In a stereo camera bar, 608 mm long, the outer shells need a support of their own, so that a knock never reaches the beam that holds the sensors. Seen from the middle of a block halfway along the bar, it sits on the block's step, 84 x 60 mm, with M4 threads 33 mm along and 19 mm across to each side; a boss of 44 x 50 mm rises through it to the sensor beam, which spans 74 mm between its legs and hangs 8 mm above the step. The lower shell's inside is 10 mm below the step, held at 195 mm along and 22 across on each side by M3 standoffs, 12 mm long, that are pressed into 4.2 mm holes in the support; two posts of the upper shell, with M4 inserts, stand on it 150 mm along and 25 mm to the rear. A hand may press 50 N on the bar's end, and 150 are needed a year.

The support has to bend less than the 6 mm that a 2 mm sheet leaves under the beam. The 50 N act 271 mm beyond the screws, which makes 13.6 N m. A flat 2 mm strip would give way by far more than the gap, so I fold both long edges down to a channel 11 mm high. That makes it over 20 times as stiff: it moves about 2 mm where the shell is held, at 105 MPa, and 5052-H32 stands 190. Laser cutting and two bends need no tooling. At 70 mm wide it keeps 2 mm from each leg of the beam, and at 410 mm long it just takes in the shell's fixings. The rims end 1 mm above the lower shell. A 45 x 51 mm window lets the boss through.

The model, in build123d:

```python
"""Shell carrier. A channel inside the spine that takes both shells, and leads every knock on them into the spine block. z = 0 is its top."""

from build123d import *

Z = (0, 0, 1)
SIDES = (-1, 1)
CLEAR = {3: 3.4, 4: 4.5, 6: 6.6, 8: 9}


def mirrored(points):
    return [(s * x, y) for x, y in points for s in SIDES]


def corners(x, y, about=(0, 0)):
    return [(about[0] + sx * x, about[1] + sy * y) for sy in SIDES for sx in SIDES]


STANDOFF_D = 4.2
BAR_CREST_Y = 105
SPINE_Y = 80
SPINE_BOSS = (44, 50)
SPINE_BLOCK_R = 5
CARRIER_HALF = 205
CARRIER_W = 70
CARRIER_H = 11
CARRIER_T = 2
CARRIER_SCREWS = corners(33, 19)
SHELL_SPACERS = corners(195, 22)
SHELL_POSTS = mirrored([(150, BAR_CREST_Y - SPINE_Y)])


def block(x, y, z, mode=Mode.ADD):
    with Locations((min(x), min(y), min(z))):
        Box(abs(x[1] - x[0]), abs(y[1] - y[0]), abs(z[1] - z[0]), align=Align.MIN, mode=mode)


def fold(centre, start, end, t, half):
    """A square bend of inner radius t about centre, from the direction start round to end."""
    with BuildSketch(Plane(centre, x_dir=start, z_dir=Vector(start).cross(Vector(end)))) as quarter:
        Circle(2 * t)
        Circle(t, mode=Mode.SUBTRACT)
        Rectangle(3 * t, 3 * t, align=Align.MIN, mode=Mode.INTERSECT)
    extrude(quarter.sketch, amount=half, both=True)


t, flat = CARRIER_T, CARRIER_W / 2 - 2 * CARRIER_T
with BuildPart() as part:
    with BuildSketch():
        Rectangle(2 * CARRIER_HALF, 2 * flat)
        RectangleRounded(*(v + 1 for v in SPINE_BOSS), SPINE_BLOCK_R, mode=Mode.SUBTRACT)
        for points, d in ((CARRIER_SCREWS + SHELL_POSTS, CLEAR[4]), (SHELL_SPACERS, STANDOFF_D)):
            with Locations(points):
                Circle(d / 2, mode=Mode.SUBTRACT)
    extrude(amount=-t)
    for s in SIDES:
        fold((0, s * flat, -2 * t), Z, (0, s, 0), t, CARRIER_HALF)
        block((-CARRIER_HALF, CARRIER_HALF), (s * (flat + t), s * CARRIER_W / 2), (-CARRIER_H, -2 * t))

result = part.part
```
